In a robot's wrist, a belt turns a short shaft that drives a mitre gear. Please design the shaft. Positions are along its axis, from the gear's front end:

- 0 to 11.5: gear, bored to 9.965 mm, pressed on
- 11.5 to 16.5: loose spacer
- 16.5 to 22.5 and 60.5 to 66.5: ball bearings 6900, 10 × 22 × 6; their inner rings are 13.8 mm across
- 69.5 to 73.5: lip seal for a 10 mm shaft
- 75 to 96: belt pulley, 10 mm bore, clamped, belt centred at 90

Torque peaks at 2 N m and the belt pulls with about 250 N. Speed reaches 5,250 rpm, in oil on the gear's side of the seal. The bore between the bearings is 22 mm. Ten machines a year, one shaft in each.

Gear, bearings, seal and pulley all want 10 mm, and the bearings need something to sit against. So the shaft has two 10 mm journals with a thicker middle, 13 mm across, from 22.5 to 60.5 mm. Its two shoulders set the bearings' distance and touch only the inner rings, which end at 13.8 mm.

The journals are ground to 10.005 mm. That holds the bearings without play, makes the gear's press fit of 0.04 mm repeatable and gives the seal a smooth track. The ends are chamfered 0.5 mm, to lead the parts on and spare the seal's lip. The corners at the two shoulders have a radius of 0.2 mm: no wheel can grind them sharp, and more than 0.3 mm would hold the bearings off their shoulders.

The belt pulls 26.5 mm outside the nearer bearing's middle: 250 × 26.5 = 6.6 N m, or 67 MPa in a 10 mm shaft. C45 carries that easily, so I turn the piece from bright bar, and its strength needs no hardening. The seal does: at 5,250 rpm its lip runs at 2.7 m/s and wants a track of at least 45 HRC, while bright C45 stays below 25 HRC. On the plain bar the lip would wear a groove and let oil out to the belt. So I have the shaft induction hardened from 68 to 75 mm, to 50 HRC or more, ahead of the grinding. It is 95.5 mm long and ends half a millimetre inside the pulley.

CAD program (build123d, mm):

```python
"""Second shaft."""

import math
from collections import namedtuple
from build123d import *

X = Vector(1, 0, 0)
Y = Vector(0, 1, 0)
PITCH = {3: 0.5, 4: 0.7, 5: 0.8, 6: 1, 8: 1.25, 10: 1.5, 12: 1.75, 16: 2, 20: 2.5, 24: 1.5, 25: 1.5, 36: 2}
LEAD_IN = 0.5
Holes = namedtuple("Holes", "name at points kind d depth top", defaults=(0,))
Turned = namedtuple("Turned", "outside inside", defaults=((),))
Mitre = namedtuple("Mitre", "module teeth face hub front back bore")


def facing(origin, normal, x=None):
    """The plane at origin that looks along normal."""
    return Plane(Vector(origin), x or (Y if abs(normal.X) > 0.9 else X), normal)


def slope(angle):
    return math.tan(math.radians(angle))


PRESS = 0.02
JOURNAL = 0.005  # a k5 journal
SHOULDER_R = 0.2  # left by the grinding wheel; the bearings' own corners have 0.3
BEARINGS = {"6205": (25, 52, 15), "6700": (10, 15, 4), "F6700": (10, 15, 4), "6804": (20, 32, 7), "6806": (30, 42, 7), "6900": (10, 22, 6), "ET2520": (20, 25, 4)}
A5_FACE = facing((0, -70, 0), -Y)
SWING_FACE = facing((0, -84, 0), -Y)
SMALL_SPACER = Turned([(13, 5)], [(10.05, 5)])
SECOND_BEARINGS = (-57, -13)
SMALL_MITRE = Mitre(1.25, 20, 4.5, 16, 10.5, 22, 10)


def shape_of(size):
    """A circle of that diameter, or a rectangle (length, width, corner radius)."""
    with BuildSketch() as sketch:
        if not isinstance(size, tuple):
            Circle(size / 2)
        elif len(size) > 2:
            RectangleRounded(*size)
        else:
            Rectangle(*size)
    return sketch.sketch


def outline(points, radius=0):
    with BuildSketch() as sketch:
        area = sum(a[0] * b[1] - a[1] * b[0] for a, b in zip(points, [*points[1:], points[0]]))
        Polygon(*(points if area > 0 else points[::-1]), align=None)
        if radius:
            fillet(sketch.vertices(), radius)
    return sketch.sketch


def pad(size, z0, z1, at=Plane.XY, points=((0, 0),), mode=Mode.ADD):
    """Extrudes a circle, rectangle or sketch from z0 to z1 at each point of a plane."""
    sketch = size if isinstance(size, (Sketch, Face)) else shape_of(size)
    extrude([face for x, y in points for face in (at * Pos(x, y, z0) * sketch).faces()], z1 - z0, at.z_dir, mode=mode)


def cut(size, z0, z1, at=Plane.XY, points=((0, 0),)):
    pad(size, z0, z1, at, points, mode=Mode.SUBTRACT)


def spun(profile, at=Plane.XY, points=((0, 0),), radius=0, mode=Mode.ADD):
    """Revolves (r, z) points about the plane's normal, at each point; radius rounds the corners off the axis."""
    with BuildPart() as one:
        with BuildSketch(Plane.XZ) as half:
            add(outline(profile))
            if radius:
                fillet([v for v in half.vertices() if v.X > 0], radius)
        revolve(axis=Axis.Z)
    add([at * Pos(x, y) * one.part for x, y in points], mode=mode)


def drill_of(holes):
    """Diameter and depth of the drill that opens these holes."""
    if holes.kind == "tap":
        return round(holes.d - PITCH[holes.d], 1), holes.depth + 2 * PITCH[holes.d]
    return (holes.d - 0.15, holes.depth + 1) if holes.kind == "ream" else (holes.d, holes.depth)


def machine(features, drill_angle=140):
    """Cuts pockets and holes as the tools leave them."""
    for f in features:
        if isinstance(f, Holes):
            d, depth = drill_of(f)
            wall = [(f.d / 2, -f.depth), (d / 2, -f.depth), (d / 2, -depth)] if f.kind == "tap" else [(f.d / 2, -depth)]
            point = 0 if f.kind in ("flat", "ream") or d > 25 else d / 2 / slope(drill_angle / 2)
            spun([(0, f.top), (f.d / 2, f.top), *wall, (0, -depth - point)], f.at, f.points, mode=Mode.SUBTRACT)
        elif f.lead:
            r = f.shape / 2
            spun([(0, f.top), (r + f.lead, f.top), (r, f.top - f.lead), (r, f.bottom), (0, f.bottom)], f.at, mode=Mode.SUBTRACT)
        else:
            cut(f.shape, f.bottom, f.top, f.at)


def contour(steps, inside=False):
    """The (r, z) points of a turned face, with a lead-in chamfer on every outer corner and a taper up to a tighter fit."""
    way, points, start = (-1 if inside else 1), [], 0
    for k, (d, end) in enumerate(steps):
        before, after = (way * (d - steps[i][0]) / 2 if 0 <= i < len(steps) else d for i in (k - 1, k + 1))
        first, last = (min(LEAD_IN, max(rise, 0) / 2) if d else 0 for rise in (before, after))
        entry = [(d / 2, start + 4 * LEAD_IN)] if 0 < before <= PRESS else [(d / 2 - way * first, start)] * (first > 0) + [(d / 2, start + first)]
        points += entry + [(d / 2, end - last)] + [(d / 2 - way * last, end)] * (last > 0)
        start = end
    return points


def turned(steps):
    inside = contour(steps.inside, True) if steps.inside else [(0, 0), (0, steps.outside[-1][1])]
    while len(inside) > 2 and inside[-3][0] == 0:
        del inside[-2]
    spun(contour(steps.outside) + inside[::-1])


SHAFT_END, CROSS_START = 22 - SWING_FACE.origin.Y, SMALL_MITRE.back + SMALL_SPACER.outside[0][1] + BEARINGS["6900"][2]
CROSS_SHAFT = Turned([(10 + JOURNAL, CROSS_START - SMALL_MITRE.front), (13, CROSS_START - A5_FACE.origin.Y - 0.1), (10 + JOURNAL, CROSS_START + SHAFT_END)])
SECOND_SHAFT = Turned([CROSS_SHAFT.outside[0], (13, SECOND_BEARINGS[1] - SWING_FACE.origin.Y - SMALL_MITRE.front), (10 + JOURNAL, SHAFT_END - SMALL_MITRE.front)])
steps = SECOND_SHAFT  # induction hardened to 50 HRC or more from z = 68 to 75, under the seal's lip, then ground
features = ()

with BuildPart() as part:
    turned(steps)
    machine(features)
    shoulders = [end for _, end in steps.outside[:-1]]
    # Only the inner corners, where the journals meet the shoulders
    fillet([edge for edge in part.edges().filter_by(GeomType.CIRCLE) if edge.radius < 5.5 and any(abs(edge.center().Z - z) < 0.01 for z in shoulders)], SHOULDER_R)

result = part.part
```
